The cradle carries a robot's battery and must slide out rearwards with it. Datum: the base plate's top face at plan centre; x right, y forward, z up.

The 0.12 kg pack is L-shaped and spans x -26.5 to 18. Its upright column has its front face at y -22; its upper row has its underside at z 35 and runs forward to y 30.5.

Two 17 mm motors lie across the robot at y ±10, z 20. Their mounting feet, 7 high, occupy x beyond 12.5 for y -19 to -1, and x below -12.5 for y 1 to 19. M3 screws come up through the plate at (-13, -7.5) and (5, -7.5). At the front, a wall with its rear face at y 28.5 has a slot 12.7 x 3.2, centred at x 0, z 31.75.

When the robot backs into a wall, the pack pulls rearwards with 160 N at z 33. Five a year.

The pack can only leave rearwards, so the cradle is a C that opens forwards: a foot under the rear motor, a back behind it and a shelf over both. It is laser-cut from 2.5 mm 5052-H32 aluminium and folded twice.

The back fits between motor and pack, with 0.5 left on each side; the rear gap takes adhesive foam. The shelf's top is at z 33, 2 under the pack for a thicker cushion, and its underside clears the motors by 2.

The foot is 31 wide about x -4 and ends at y 0, 1 clear of both motor feet. Clinch nuts in 4.2 holes take the screws, because nobody can reach a loose nut there.

A 12 mm tongue with chamfered corners enters the front slot, so the shelf's far end needs no screw. If the tongue helps nothing, the lower bend carries 160 x 31.75 / (31 x 2.5² / 6) = 157 MPa, under a yield of about 190.

The model, in FreeCAD:

```python
"""Pack cradle. Drawn where it stands, with z = 0 on the floor, 5 below the base plate's top face: a foot under the rear motor, a back behind it, and a shelf over both motors."""

import FreeCAD as App
import Part
from FreeCAD import Vector

PLAN = 75
BASE_Z = 3
BASE_T = 2
DECK = BASE_Z + BASE_T
CELL_D = 10.5
TAPE = 0.35
PACK_R = CELL_D / 2 + TAPE
PACK_BOTTOM = 8.5
CRADLE_T, CRADLE_R, CRADLE_W = 2.5, 2.5, 31  # bears the 160 N of the pack when the robot backs into a wall
CRADLE_X, CRADLE_Y, CRADLE_TOE = -4, -21.5, 0  # its middle, its back, the end of its foot
CRADLE_SCREWS = [(CRADLE_X - 9, -7.5), (CRADLE_X + 9, -7.5)]
CLINCH_HOLE = 4.2
TONGUE_W, TONGUE_L, TONGUE_LEAD, TONGUE_PLAY = 12, 5, 1.5, 0.35  # the cradle's front end goes through the slot in the front wall
CUSHION_T = 2
STACK = [PACK_BOTTOM + PACK_R + k * CELL_D for k in range(4)]
SHELF_TOP = STACK[-1] - PACK_R - CUSHION_T
GUARD_T = 2
POCKET_DEPTH = 7
GUARD_Y = PLAN / 2 - POCKET_DEPTH
SHELF_END = GUARD_Y - GUARD_T - TONGUE_PLAY


def shelf_outline(start):
    """The cradle's top from y = start to the tip of its tongue."""
    left, right = CRADLE_X - CRADLE_W / 2, CRADLE_X + CRADLE_W / 2
    tip = SHELF_END + TONGUE_L
    points = [
        (left, start),
        (right, start),
        (right, SHELF_END),
        (TONGUE_W / 2, SHELF_END),
        (TONGUE_W / 2, tip - TONGUE_LEAD),
        (TONGUE_W / 2 - TONGUE_LEAD, tip),
        (-TONGUE_W / 2 + TONGUE_LEAD, tip),
        (-TONGUE_W / 2, tip - TONGUE_LEAD),
        (-TONGUE_W / 2, SHELF_END),
        (left, SHELF_END),
    ]
    points.append(points[0])
    return Part.Face(Part.makePolygon([Vector(x, y, SHELF_TOP) for x, y in points]))


def rounded_block(y, z, length, height, radius):
    """A block as wide as the cradle, with its two rear edges along x rounded."""
    block = Part.makeBox(CRADLE_W, length, height, Vector(CRADLE_X - CRADLE_W / 2, y, z))
    rear = [e for e in block.Edges if abs(e.CenterOfMass.y - y) < 1e-4 and e.BoundBox.XLength > CRADLE_W / 2]
    return block.makeFillet(radius, rear)


height = SHELF_TOP - DECK
cradle = rounded_block(CRADLE_Y, DECK, CRADLE_TOE - CRADLE_Y, height, CRADLE_R + CRADLE_T)
cradle = cradle.cut(rounded_block(CRADLE_Y + CRADLE_T, DECK + CRADLE_T, PLAN, height - 2 * CRADLE_T, CRADLE_R))

# the screw holes go through the foot only
for x, y in CRADLE_SCREWS:
    cradle = cradle.cut(Part.makeCylinder(CLINCH_HOLE / 2, CRADLE_T + 2, Vector(x, y, DECK - 1)))

shelf = shelf_outline(CRADLE_Y + CRADLE_T + CRADLE_R).extrude(Vector(0, 0, -CRADLE_T))
cradle = cradle.fuse(shelf).removeSplitter()

result = cradle
Part.show(result)
```
